Worn on the back of an index finger up to 20 mm wide, this part carries a micro servo and guides a post that moves a pad under the finger. From the servo's shaft axis at the rear face of its ears, with x toward the hand and z up: the case fills y = -16.8 to 6 and z = ±6, 20.3 mm deep, its lead leaving at x = 18.3 on the +y side; a bracket in front of the ears is held at y = -19.3 by a screw from the front and at y = 12 by one from behind; the post, 5 x 5 mm, slides along z at (11.5, -20.6) and can press sideways with 29 N. A strap 6 mm wide holds it on, a sensor's flat lead of four 0.8 mm wires crosses above the servo and needs an anchor, and five light pieces are needed a year.

The servo's pocket makes the shape: two cheeks, 23.2 mm apart and 21 mm high, stand beside servo and finger, and a thin rear wall joins them. Arms 12 mm high reach forward to the ears.

I print it solid in PLA on its rear wall, so cheeks and arms rise without support. The post's guide runs the full 21 mm of the near cheek, because length keeps the side forces low. It has 0.2 mm of play a side. Only 0.9 mm is left on either side of it, to be tested at 29 N.

The strap passes through a slot in each cheek. The far screw's head sits at x = 8.5 in a slot of its own, apart from the groove for the servo's lead, so the driver can't cut the wires. A window in the rear wall lets the servo's plug through. A small fork on that wall holds the sensor's lead, and a cable tie pulls against it.

CAD program (CadQuery, mm):

```python
"""Support block."""

import cadquery as cq

PLAY = 0.2  # a side, between printed faces and what slides or lies in them
LEAD_IN = 0.4
M2_CLEAR = 2.4
PILOT_22 = 1.7
MICRO_L, MICRO_W, MICRO_AXIS = 22.8, 12, 6
MICRO_DOWN = 20.3
MICRO_HOLES = 27.8
MIDDLE_Y = MICRO_AXIS - MICRO_L / 2  # the servo's middle, over the finger
NEAR_EAR_Y = MIDDLE_Y - MICRO_HOLES / 2
POCKET_W = MICRO_L + 2 * PLAY
BLOCK_FRONT, BLOCK_REAR, BLOCK_W, BLOCK_H = 7, 22.4, 37.6, 21
ARM_W, FAR_CHEEK_FRONT, BLOCK_EDGE = 31.8, 12, 0.3
POST_SIDE = 5
POST_X = 11.5
POST_Y = -20.6
STRAP_W, STRAP_T, STRAP_X, STRAP_SPAN = 6, 1.5, 18.2, 32.6
FAR_SIDE_Y, FAR_SCREW_Y, FAR_SCREW_SEAT, DRIVER_WAY = 14.4, 12, 8.5, 4.6  # the far screw lies beyond the ear's end, in a slot of its own
LEAD_WAY, PLUG_WINDOW = (6.4, 2.6), (8.7, 5.8)  # where the servo's lead turns to the rear, and where its plug passes
LEAD_GROOVE = (1.5, 3.8)  # the lead slides along it as the block goes over the servo
FORK_W, FORK_GAP, FORK_LEAD_Z = 10, 3.6, 7.5  # a tie on the sensor's lead pulls against it
SENSOR_Y = -6.1
SENSOR_WIRE = 0.8


def block(xs, ys, zs):
    """A box between the given faces."""
    size = [max(v) - min(v) for v in (xs, ys, zs)]
    return cq.Workplane("XY").box(*size, centered=False).translate((min(xs), min(ys), min(zs)))


def about(middle, size):
    return middle - size / 2, middle + size / 2


support = block((BLOCK_FRONT, BLOCK_REAR), about(MIDDLE_Y, BLOCK_W), about(0, BLOCK_H)).edges().chamfer(BLOCK_EDGE)
arm = block((0, BLOCK_FRONT), about(MIDDLE_Y, ARM_W), about(0, MICRO_W)).edges("|X and <Y").chamfer(BLOCK_EDGE)
support = support.union(arm).union(block((0, BLOCK_REAR), (MIDDLE_Y, FAR_SIDE_Y), about(0, MICRO_W)))

# The servo's pocket parts the block into two cheeks, joined by a rear wall that lies on the finger.
support = support.cut(block((0, MICRO_DOWN + PLAY), about(MIDDLE_Y, POCKET_W), about(0, BLOCK_H)))
for side in (-1, 1):
    beyond = (side * MICRO_W / 2, side * BLOCK_H)
    support = support.cut(block((0, BLOCK_REAR), about(MIDDLE_Y, POCKET_W), beyond))
    support = support.cut(block((0, FAR_CHEEK_FRONT), (MIDDLE_Y, BLOCK_W), beyond))
support = (
    support.edges("|Z")
    .edges("<X")
    .filter(lambda e: abs(e.Center().y - MIDDLE_Y) < POCKET_W / 2 + PLAY)
    .chamfer(LEAD_IN)
)

# Guide for the post, greased with PTFE grease
guide = POST_SIDE + 2 * PLAY
support = support.cut(block(about(POST_X, guide), about(POST_Y, guide), about(0, BLOCK_H)))
support = (
    support.faces("<Z")
    .faces("<Y")
    .wires(cq.selectors.LengthNthSelector(0))
    .edges()
    .chamfer(0.3)
)
support = support.cut(
    cq.Workplane("XY")
    .pushPoints([(STRAP_X, MIDDLE_Y + y) for y in about(0, STRAP_SPAN)])
    .box(STRAP_W + 2 * PLAY, STRAP_T + 2 * PLAY, BLOCK_H)
)

# Way for the servo's lead and plug
wall, pocket_side = (MICRO_DOWN + PLAY, BLOCK_REAR), MIDDLE_Y + POCKET_W / 2
support = (
    support.cut(block((BLOCK_REAR - LEAD_WAY[0], BLOCK_REAR), (pocket_side, pocket_side + LEAD_WAY[1]), about(0, LEAD_GROOVE[1])))
    .cut(block(wall, (pocket_side - PLUG_WINDOW[0], pocket_side), about(0, PLUG_WINDOW[1])))
    .cut(block((0, BLOCK_REAR), (pocket_side, pocket_side + LEAD_GROOVE[0]), about(0, LEAD_GROOVE[1])))
)

# Slot for the far screw and its driver, walled off from the lead
support = support.cut(block((FAR_SCREW_SEAT, BLOCK_REAR), (FAR_SCREW_Y - DRIVER_WAY / 2, FAR_SIDE_Y), about(0, DRIVER_WAY)))

# Fork for the sensor's lead; a driver passes over the servo on either side of it, to the two screws that hold the sensor to the bracket
support = support.union(block(wall, about(SENSOR_Y, FORK_W), (MICRO_W / 2, BLOCK_H / 2)))
support = support.cut(block(wall, about(SENSOR_Y, FORK_GAP), (FORK_LEAD_Z - SENSOR_WIRE, BLOCK_H / 2)))

support = support.cut(cq.Workplane("YZ").moveTo(NEAR_EAR_Y, 0).circle(PILOT_22 / 2).extrude(8.1))
support = support.cut(cq.Workplane("YZ").moveTo(FAR_SCREW_Y, 0).circle(M2_CLEAR / 2).extrude(FAR_SCREW_SEAT))

result = support
```
